The control post of a platform cart stands on four round bosses below the deck. Please design the plate that carries these bosses and hands their load to the frame's side rail.

The datum is the post's axis, level with the rail's underside, which is also the plate's top face. The rail is 20 mm wide and 40 mm high; its near face lies 42 mm inboard. The bosses are 16 mm across, on a 60 mm square round the axis, and each has a spigot of 10 mm diameter and 5 mm length pointing down. Two gussets, 5 mm thick, 44 mm long and 40 mm high at the rail, stand on the plate 41.5 mm in front of the axis and behind it.

The deck's rim limits the room to 71 mm outboard and 76 mm forward. Somebody may push the controls with 300 N, 963 mm above the datum. Water must not stand on it. 200 a year.

The push makes 300 x 0.963 = 289 N m, and the plate must carry this into the rail. It is a flat piece with holes, so I laser-cut it from 8 mm S235 and weld it.

At the rail's face a bare plate, 88 mm wide, has 939 mm³ and would reach 308 MPa, beyond yield. With the two gussets on top the section grows to about 5,800 mm³, and the stress falls to 50 MPa. At the drain, where they end, 145 N m on 829 mm³ makes 174 MPa. A width of 88 mm brings the plate's edges flush with the gussets' outer faces.

The plate is 101 mm long. It reaches 15 mm under the 20 mm rail and leaves 5 mm of the rail's underside free for a weld.

Four holes of 10.3 mm take the spigots and set the bosses' pitch. A fifth hole of the same size, on the axis, is the drain.

The part in CadQuery (millimetres):

```python
"""Post plate. The origin is on the post's axis at the plate's underside, 8 below the brief's datum; +x points inboard, to the rail."""

import cadquery as cq

SIDES = (1, -1)  # left, right
TUBE_W = 20
RAIL_X = 174
HEAVY_T = 8
POST_X = -226
FOOT_PITCH = 60
FOOT_HOLES = [(i * FOOT_PITCH / 2, j * FOOT_PITCH / 2) for i in SIDES for j in SIDES]
SEAT_W, SEAT_R = 88, 10
BOSS_SPIGOT = 10

plate = (
    cq.Workplane("XY", origin=(-SEAT_W / 2, 0, 0))
    .box(SEAT_W / 2 - POST_X - RAIL_X + TUBE_W / 4, SEAT_W, HEAVY_T, centered=(False, True, False))
    .edges("|Z")
    .fillet(SEAT_R)
    .faces(">Z")
    .workplane(origin=(0, 0, 0))
    .pushPoints([*FOOT_HOLES, (0, 0)])  # the bosses' spigots, and a drain
    .hole(2 * (BOSS_SPIGOT / 2 + 0.15))
)

result = plate
```
